A drone's landing gear is a bent 10 mm tube that runs level under the body's floor plate. At four places something must seat the tube against the plate, as the upper half of a clamp. The lower half is a separate cap.

- An M3 screw comes down through the plate, 7.5 mm inboard of the tube's axis, and goes on through the cap.
- The cap needs a second M3 screw on the outboard side, also 7.5 mm from the axis. The plate has a wall panel bonded into its top there, so nothing may come through it.
- A hard landing pushes the tube up with as much as 130 N at each place.
- The clamp must grip a tube of slightly varying diameter.
- Outdoors and wet. 800 a year.

With one screw from above and one that can't pass the plate, the two holes differ. Inboard is a plain 3.4 mm hole for the long screw. Outboard the block is threaded M3, so the cap's second screw comes up from below and ends inside it.

The block is 23 mm across the tube, 8 mm along it, and its top lies 6.5 mm above the tube's axis. That leaves 1.5 mm of metal over the tube and about 6 mm of thread. The landing force passes straight up through it into the plate.

The half-round seat has the tube's 5 mm radius, but the block's lower face stops 0.5 mm above the axis. The screws therefore pull on the tube before the two halves can meet, even if it is slightly thin.

The outline is the same all along the tube, so it is milled as a simple profile in 6061, then drilled and tapped in a jig.

The model, in FreeCAD:

```python
"""Hoop saddle. Lies under the bottom plate. The hoop screw passes inboard of the tube, and the cap's second screw enters its thread outboard."""

import FreeCAD as App
import Part
from FreeCAD import Vector

M3 = 3
M3_CLEAR = 3.4
LEG_D = 10
SADDLE_W = 8
SADDLE_L = 23
SADDLE_H = 6.5
SADDLE_GAP = 0.5
SADDLE_BOLT = 7.5


def rod(d, start, way, length):
    """A round boss or bore from a point."""
    return Part.makeCylinder(d / 2, length, Vector(*start), Vector(*way))


long = SADDLE_W
wide = SADDLE_L
holes = [(0, -SADDLE_BOLT, M3_CLEAR), (0, SADDLE_BOLT, M3)]

clamp = Part.makeBox(long, wide, SADDLE_H - SADDLE_GAP, Vector(-long / 2, -wide / 2, SADDLE_GAP))
clamp = clamp.cut(rod(LEG_D, (-long / 2 - 1, 0, 0), (1, 0, 0), long + 2))
for x, y, d in holes:
    clamp = clamp.cut(rod(d, (x, y, 0), (0, 0, 1), SADDLE_H))

result = clamp
Part.show(result)
```
